- Job: front or rear wall of the closed, upright box column that carries the lance of a gunning machine.
- Datum: column axis, deck surface at height 0.
- Two side plates, 25 mm thick, stand with their inner faces 100 mm either side of the axis. They are 250 mm wide from front to rear at the top.
- A cap closes the column at 1,235 mm.
- A bearing sleeve of 140 mm diameter crosses the column from side to side at 1,075 mm, on the axis.
- The walls' outer faces lie 125 mm ahead of and behind the axis. A deck girder, 25 mm thick and 140 mm high, butts on the rear one, its middle 45 mm to the right of the axis.
- Loads: 12 kN m of twist about the axis and 16 kN m of sideways bending.
- Outdoors and hosed down; water gets in through a grease opening in the cap.
- 40 a year.

The wall closes a box, so twist reaches it as plain shear. The box's middle line encloses 225 x 234 mm, and 12 kN m gives 12,000,000 / (2 x 52,650) = 114 N/mm. In 16 mm plate that is 7 MPa. Sideways bending adds about 9 MPa at its edges, so strength does not set the thickness.

It is a flat S355 rectangle, 200 x 1,235, cut by laser. It fits between the side plates and is welded along both of them. The second wall closes the box, so its welds can only be laid from outside, and over the upper half the outer face is flush with the side plates' edges. Square edges would leave no room there for a weld. Both long edges therefore have a 6 mm x 45° chamfer, milled after cutting; even 3 mm of sound throat then carries the 114 N/mm at 38 MPa. The chamfers are on both faces, with 4 mm of square edge between them: the same plate serves as front and rear wall with its drain to the left, so either face can be the outer one. At 16 mm its inner face is 109 mm from the axis, well clear of the sleeve's 70 mm radius, so it needs no cut-out there.

The drain is a half-round notch of 20 mm radius in the bottom edge, 60 mm left of the middle, with the foot weld stopped at either side of it. On the right of the rear wall the girder would cover part of it. A 20 mm round hole, 40 mm up to clear the weld at the foot, would let about 30 mm of water stand below it. That is 1.3 litres, which would rust the foot's welds from within. The notch leaves 160 of the wall's 200 mm at the deck, so the shear there rises to 142 N/mm, or 9 MPa, which is still low.

The model, in CadQuery:

```python
"""Column web. x = 0 is the middle of its own thickness, which stands 117 mm ahead of or behind the column axis; y points left, and z = 0 is the deck surface."""

import cadquery as cq

SEAT_Z = 512
SEAT_T = 22
RING_Z = SEAT_Z + SEAT_T
RING_H = 65
RING_STEP = 10
PAD_T = 21
DECK_Z, DECK_T = RING_Z + RING_STEP + RING_H + PAD_T, 25
FLOOR = DECK_Z + DECK_T
COLUMN = 250
COLUMN_TOP = 1890
CHEEK_T = 25
COLUMN_WEB_T = 16


def make_column_web():
    drain = cq.Workplane("YZ").moveTo(60, 0).circle(40 / 2).extrude(COLUMN_WEB_T, both=True)
    return (
        cq.Workplane("XY")
        .box(COLUMN_WEB_T, COLUMN - 2 * CHEEK_T, COLUMN_TOP - FLOOR, centered=(True, True, False))
        .cut(drain)  # drain: a half-round notch in the bottom edge
        .edges("|Z")
        .chamfer(6)  # room for the outside welds; on both faces, as either can be the outer one
    )


result = make_column_web()
```
